Four of these form the mitred frame of a chessboard, by which it is held and lifted.

- Datum: the playing surface, with which the rail's top is flush, and the board's centre.
- Panel: 388.8 mm square at the surface. A tongue runs all round it, 405 mm over all, from 7 to 17 mm below the datum. The panel's underside is 24 mm below.
- Each mitre holds a hidden spline, 4 mm thick and centred 12 mm below the datum, 17 mm from the rails' inner faces. Arcs of 12 mm radius bound it, and it enters each rail by 7.5 mm.
- Felt pads, 12.7 mm across, sit under the corners, 420 mm between centres.
- Board: 500 mm square and 35 mm high at most, pads of 1.5 mm included.
- Load: a 200 N hand at mid-length, bending under 1 mm.
- Comfortable to hold.
- 240 a year.

The rail is walnut with the grain lengthwise, 31 mm wide and 30 mm high. That keeps the panel 6 mm clear of the rail's underside and makes the board 451 mm square.

The inner side is 389 mm long, 0.1 mm clear of the panel at each end. The groove is 10.2 mm high and 9 mm deep, so the mitres close with 1 mm left beyond the tongue. Its lips are 6.9 mm above and 12.9 mm below, with 22 mm of wood behind.

Each mitre has a slot 4.2 mm high and 8 mm deep, cut with a 12.5 mm radius. It stops 4.7 mm inside the outer face, so nothing shows.

A hand at mid-length gives 200 x 420 / 4 = 21 N·m, about 5 MPa, and 0.4 mm of bending.

For the hands, the top edge and upright corners have a 4 mm radius; the lower edge has a 1 mm chamfer. The rail is mitred on the saw, then grooved, slotted and rounded on the router.

The part in CadQuery (millimetres):

```python
"""Frame rail, right way up.

The origin is at mid-length, on the inner face and the underside: the playing surface
is at z = 30, and the board's centre at y = 194.5.
"""

import cadquery as cq

RANKS = 8
SQUARE = 48                 # suits a king with a base of 36 to 38
FIELD = RANKS * SQUARE
TILE_T = 3                  # thin, so that the backer holds the walnut still
BORDER = 2.5                # the pale line, from the field to the frame
OPENING = FIELD + 2 * BORDER
RAIL_W = 31
RAIL_H = 30
OVERALL = OPENING + 2 * RAIL_W
EDGE_R = 4                  # top edge and upright corners
EASE = 1                    # chamfer on the lower edge
FIT = 0.2                   # between glued faces, both sides together
BACKER_T = 18
TONGUE_L = 8                # into each rail
TONGUE_T = 10
GROOVE_D = TONGUE_L + 1     # the mitres close before the tongue bottoms
GROOVE_W = TONGUE_T + FIT
RECESS = RAIL_H - TILE_T - BACKER_T     # from the rail's underside to the backer's
GROOVE_Z = RECESS + BACKER_T / 2        # middle of tongue, groove and spline
SPLINE_T = 4
SPLINE_AT = 17              # from the rails' inner faces
SLOT_R = 12.5               # radius of the slot cutter
SLOT_D = 8                  # into each rail
SLOT_W = SPLINE_T + FIT


def mitred(inside, width):
    """Outline of one side of a square frame, from the middle of its inner edge."""
    half = inside / 2
    return [(-half, 0), (-half - width, -width), (half + width, -width), (half, 0)]


def on_mitre(inset):
    """A place on a rail's right-hand mitre, with x along the joint and y out of the rail."""
    return cq.Location((OPENING / 2 + inset, -inset, 0), (0, 0, 1), -45)


SLOT_X, SLOT_Y, _ = (on_mitre(SPLINE_AT) * cq.Location((0, SLOT_R - SLOT_D, 0))).toTuple()[0]

# Rounded top edge and corners, eased lower edge
rail = (
    cq.Workplane("XY", origin=(0, -RAIL_W / 2, 0))
    .box(OVERALL, RAIL_W, RAIL_H, centered=(True, True, False))
    .edges("(>Z or |Z) and (not >Y)")
    .fillet(EDGE_R)
    .edges("<Z and (not >Y)")
    .chamfer(EASE)
)

# Mitres
rail = rail.intersect(
    cq.Workplane("XY").polyline(mitred(OPENING, RAIL_W)).close().extrude(RAIL_H)
)

# Groove for the backer's tongue
rail = rail.cut(
    cq.Workplane("XY", origin=(0, -GROOVE_D / 2, GROOVE_Z))
    .box(OVERALL, GROOVE_D, GROOVE_W)
)

# A spline slot in each mitre
rail = rail.cut(
    cq.Workplane("XY", origin=(0, 0, GROOVE_Z))
    .pushPoints([(SLOT_X, SLOT_Y), (-SLOT_X, SLOT_Y)])
    .circle(SLOT_R)
    .extrude(SLOT_W / 2, both=True)
)

result = rail
```
